The power receptacle of a servo motor stands on a block at the side of its frame. Design that block.

Heights count outward from the frame's flat side; positions from the block's middle, along the shaft (rear positive) and across.
- Frame: flat for 25 mm either way across. Two M4 × 12 screws at 0, ±10.5, with 0.9 mm spring washers; at least 5 mm of each must enter the frame. A grommet, 16.6 across, sits at +10.5, 0, and an earth lug at -9.5, 6.
- A flat gasket 1 mm thick lies at the foot.
- Receptacle: flange 38.1 square and 3 thick, on a gasket of its own that is squeezed from 0.8 to 0.65 mm, four M3 × 8 at 29.4 spacing with 0.8 mm spring washers, barrel 30 mm, solder cups reaching 12.4 inward. Four 2.2 mm leads need a loop, so that it can be drawn out.

The block must be earthed through its own screws. It may stand 50 mm high. Coolant splash, IP65. 5,000 a year.

The block is a hollow box, 47 mm square and 36.5 high. That leaves 24 mm under the solder cups for the leads' loops. At this volume die casting in A380 gives the cavity for nothing; both ends are then faced and the outside painted.

The two holding screws go inside, where coolant cannot reach them. Lugs on the side walls carry them, 5.5 mm thick under the heads, so 5.6 mm of thread enters the frame. The receptacle's opening is 31 mm and runs down to the lugs, so both heads pass through it and a key reaches them.

The lugs are spot-faced bare after casting. The screws bear on clean metal there and earth the block.

At the foot, a rebate 0.8 deep squeezes the 1 mm gasket by a fifth inside a 1.3 mm land that seats on the frame. The top is 7.2 mm thick, which keeps the M3 holes blind.

CAD program (CadQuery, mm):

```python
"""Connector block."""

from math import radians, tan
import cadquery as cq

STOCK = 0.6  # on faces that are machined
SPOT_FACE = 0.3  # depth of a seat that is cut flat and left bare
GASKET_GAP = 0.8
GASKET_LAND = 1.3
REBATE_W = 4.76
COVER_INNER_DRAFT = 1.4
BLOCK = 47
BLOCK_H = 36.5
BLOCK_DRAFT = 1
BLOCK_WALL, BLOCK_TOP, BLOCK_MOUTH, BLOCK_LUG_W, BLOCK_LUG_T, BLOCK_SCREW_Y = 4.2, 7.2, 31, 8.5, 5.5, 10.5
BLOCK_SEAT_D = 9  # the lugs are faced bare, so that their screws earth the block
POWER = (31.75, 38.1, 29.4, 30)
CLEAR = {3: 3.4, 4: 4.5, 5: 5.5, 6: 6.6}
PITCH = {3: 0.5, 4: 0.7, 5: 0.8, 6: 1}
RECEPTACLE_TAP = (4.4, 5.2)


def slope(height, angle):
    return height * tan(radians(angle))


BLOCK_SCREWS = [(0, BLOCK_SCREW_Y), (0, -BLOCK_SCREW_Y)]


def rounded_square(side, radius):
    return cq.Sketch().rect(side, side).vertices().fillet(radius).reset()


def blind_hole(d, thread_l, hole_l):
    """A blind tapped hole, from z = 0 down: the thread, then the drill and its point."""
    r = (d - PITCH[d]) / 2
    return (
        cq.Workplane("XZ")
        .polyline([(0, 0), (d / 2, 0), (d / 2, -thread_l), (r, -thread_l), (r, -hole_l), (0, -hole_l - slope(r, 31))])
        .close()
        .revolve(360, (0, 0, 0), (0, 1, 0))
    )


def block_rebate(inset=0.0):
    side = BLOCK - 2 * (GASKET_LAND + inset)
    return cq.Workplane("XY").placeSketch(rounded_square(side, 5.6 - inset)).extrude(GASKET_GAP)


def block_opening():
    """The room inside the connector block, less a lug on each side."""
    inside = BLOCK - 2 * BLOCK_WALL
    ceiling = BLOCK_H - BLOCK_TOP
    outline = (
        cq.Sketch()
        .rect(inside, inside)
        .push([(0, inside / 2), (0, -inside / 2)])
        .slot(inside - 2 * BLOCK_SCREW_Y, BLOCK_LUG_W, angle=90, mode="s")
        .reset()
        .vertices(">Y or <Y")
        .fillet(2.8)
        .reset()
    )
    return (
        cq.Workplane("XY", origin=(0, 0, -STOCK))
        .placeSketch(outline)
        .extrude(ceiling + STOCK, taper=COVER_INNER_DRAFT)
        .faces(">Z")
        .edges()
        .fillet(1.2)
    )


def block_mouth():
    """The opening for the receptacle; it runs down to the lugs."""
    bottom = BLOCK_LUG_T + SPOT_FACE
    depth = BLOCK_H + STOCK - bottom
    r = BLOCK_MOUTH / 2
    return cq.Workplane(
        obj=cq.Solid.makeCone(r - slope(depth, COVER_INNER_DRAFT), r, depth, cq.Vector(0, 0, bottom))
    )


def block_casting():
    return (
        cq.Workplane("XY", origin=(0, 0, -STOCK))
        .placeSketch(rounded_square(BLOCK, 1.5))
        .extrude(BLOCK_H + 2 * STOCK, taper=BLOCK_DRAFT)
        .cut(block_opening())
        .cut(block_mouth())
    )


screw_holes = cq.Workplane("XY").pushPoints(BLOCK_SCREWS).circle(CLEAR[4] / 2).extrude(BLOCK_LUG_T)
screw_seats = (
    cq.Workplane("XY", origin=(0, 0, BLOCK_LUG_T))
    .pushPoints(BLOCK_SCREWS)
    .circle(BLOCK_SEAT_D / 2)
    .extrude(BLOCK_H)
)
tapped_hole = blind_hole(3, *RECEPTACLE_TAP).val()
tapped_holes = (
    cq.Workplane("XY", origin=(0, 0, BLOCK_H))
    .rarray(POWER[2], POWER[2], 2, 2)
    .eachpoint(lambda loc: tapped_hole.moved(loc), True)
)

block = (
    block_casting()
    .intersect(cq.Workplane("XY").box(2 * BLOCK, 2 * BLOCK, BLOCK_H, centered=(True, True, False)))
    .cut(screw_holes)
    .cut(screw_seats)
    .cut(block_rebate().cut(block_rebate(REBATE_W)))
    .cut(tapped_holes)
)

result = block
```
